- Two arms carry a table in front of the machine; one design should serve left and right. 80 a year, dry hall.
- Lengths are from the front plate's face, widths from the machine's middle.
- Rear end: lies on an upright bracket, 65 mm wide, centred at 295.5.
- Below: a rib 8 mm thick, centred at 273.5, from 10 to 450.
- Above: the tray, from 60 to 657, notched round the button boxes.
- Inner side: a cross bar 35 mm wide butts against the arm at width 213, length 615.
- Front end: the arm is the floor of a button box, 103 mm wide, centred at 280. From 657 it reaches back 178 mm (right) or 132 mm (left). M5 screws enter from below at width 310, 17 mm from each end of the box.
- The buttons, at 518, 560 and 609, are wired from below.
- Load: 500 N on the table's front edge, shared by both arms.

Everything that meets this arm lies on a flat face or butts against an edge, so it is one flat blank, laser cut from 10 mm S235 and not bent.

The arm is 65 mm wide, like its bracket. The last 178 mm widen into a head from 213 to 331.5 mm, which meets the cross bar and carries the button box. A window of 140 × 60 mm lies under all three button places, so they can be wired with the box in place.

Three 5.5 mm holes suit both box lengths. The piece is symmetrical through its thickness, so turned over it is the other arm.

Past the rib each arm carries 250 N alone: 250 × 207 / (65 × 10² / 6) = 48 MPa. Beside the window 58.5 mm of width remain, but the lever is shorter: 250 × 157 / 975 = 40 MPa. Both are low for S235.

The part in build123d (millimetres):

```python
"""Table arm."""

from functools import cache
from build123d import *

def grid(us, vs):
    return [(u, v) for u in us for v in vs]


def both(size):
    return -size, size


SHEET = 2  # every cover; inside bend radius 1 t
CLEAR = {3: 3.4, 4: 4.5, 5: 5.5, 6: 6.6, 8: 9, 10: 11, 12: 13.5, 16: 17.5}
BODY_W = 660  # stand, hood, front plate and table
TAB = 30
TABLE_X = 60
TABLE_L = 597
TABLE_END = TABLE_X + TABLE_L
ARM_BAR, ARM_HEAD_V = (65, 10), 213
ARM_BAR_V = BODY_W / 2 - SHEET - ARM_BAR[0] / 2
BOX_LS = (132, 178)
BOX_BASE = 103
BOX_V = 280
BOX_TAB_V, BOX_WAY, BOX_WAY_AT = 310, (140, 60), (570, 262)  # the buttons are wired through a window in the arm
ORIGIN = [(0, 0)]
CUT = Mode.SUBTRACT


def block(xs, ys, zs, mode=Mode.ADD):
    with Locations((min(xs), min(ys), min(zs))):
        Box(*(abs(b - a) for a, b in (xs, ys, zs)), align=Align.MIN, mode=mode)


def disc(d, z0, z1, at=ORIGIN, on=Plane.XY, mode=Mode.ADD):
    with Locations(*[on.location * Pos(u, v, (z0 + z1) / 2) for u, v in at]):
        Cylinder(d / 2, abs(z1 - z0), mode=mode)


def bore(d, z0, z1, at=ORIGIN, on=Plane.XY):
    disc(d, z0, z1, at, on, CUT)


def prism(sketch, z0, z1, on=Plane.XY, mode=Mode.ADD):
    extrude(on.offset(z0) * sketch, amount=z1 - z0, dir=on.z_dir, mode=mode)


def rounded(w, h, r, at=ORIGIN, angle=0):
    with BuildSketch() as sketch:
        with Locations(*at):
            RectangleRounded(w, h, r, rotation=angle)
    return sketch.sketch


def box_tab_xs(length):
    return TABLE_END - length + SHEET + TAB / 2, TABLE_END - SHEET - TAB / 2


@cache
def make_table_arm():
    """Its wide head is the floor of a button box.

    Drawn as the right arm: x = 0 is the front plate's face, y = 0 the middle of the 65 mm bar, 295.5 from the machine's middle,
    with +y outward, and z = 0 is half the thickness.
    """
    with BuildPart() as arm:
        width, t = ARM_BAR
        block((0, TABLE_END), both(width / 2), both(t / 2))
        block((TABLE_END - BOX_LS[1], TABLE_END), (ARM_HEAD_V - ARM_BAR_V, BOX_V + BOX_BASE / 2 - ARM_BAR_V), both(t / 2))
        prism(rounded(*BOX_WAY, 10, [(BOX_WAY_AT[0], BOX_WAY_AT[1] - ARM_BAR_V)]), -t, t, mode=CUT)
        bore(CLEAR[5], -t, t, grid(sorted({*box_tab_xs(BOX_LS[0]), *box_tab_xs(BOX_LS[1])}), [BOX_TAB_V - ARM_BAR_V]))
    return arm.part


result = make_table_arm()
```
